Between the pointed roots of a quadcopter's four arms a gap remains, closed above and below by plates 7 mm apart. The part that fills it must stop the arms from being driven inward in a crash. The front pair and the rear pair of roots each form a shallow V: their faces slope at 20° to the crosswise direction, meet on the centre line 20.6 mm from the craft's centre, and run 8 mm to each side. Screw heads of 5.7 mm stand in the same gap at (±15.25, ±15.25). 2,000 a year are needed.

A crash pushes an arm along its own length, so the key needs end faces that match the roots and a solid path between them. It is routed from 7 mm 7075-T6, the thickness of the gap, and the plates shut it in without a screw.

Each end is a blunt point with 20° slopes, 20.3 mm from the centre. That leaves about 0.2 mm to the roots, so the key drops in freely and only takes load once an arm shifts.

It is 16 mm wide at the ends, which backs nearly the whole 8 mm of each root face. The sides draw in to 13.2 mm at the middle to save mass, and stay more than 4 mm from the screw heads. An 8 mm hole through the centre leaves about 2.6 mm of metal on each side.

CAD program (CadQuery, mm):

```python
"""Centre key."""

import math
import cadquery as cq

ARM_T = 7
ARM_COLUMN = (20, 34.5)
CENTRE_HOLE = 8
ARM_ANGLE = 35
COS_ARM, SIN_ARM = math.cos(math.radians(ARM_ANGLE)), math.sin(math.radians(ARM_ANGLE))
ROOT_PLAY = 0.1  # the key's half of the gap to the roots
KEY_Y = ARM_COLUMN[1] - ARM_COLUMN[0] * SIN_ARM / COS_ARM - ROOT_PLAY
KEY_W, KEY_WAIST, KEY_SLOPE = 16, 13, 90 - 2 * ARM_ANGLE
KEY_HALF = [(0, -KEY_Y), (KEY_W / 2, -KEY_Y + KEY_W / 2 * math.tan(math.radians(KEY_SLOPE))), (KEY_WAIST / 2, 0),
            (KEY_W / 2, KEY_Y - KEY_W / 2 * math.tan(math.radians(KEY_SLOPE))), (0, KEY_Y)]


def mirrored(half):
    """A whole outline from its +x half."""
    return [*half, *[(-x, y) for x, y in reversed(half) if x]]


key = cq.Workplane("XY").polyline(mirrored(KEY_HALF)).close().extrude(ARM_T)
key = key.edges("|Z").filter(lambda e: abs(e.Center().y) > KEY_Y / 2).fillet(1)
key = key.edges("|Z").filter(lambda e: abs(e.Center().y) < 1).fillet(30)
key = key.faces(">Z").workplane(origin=(0, 0, 0)).hole(CENTRE_HOLE)

result = key
```
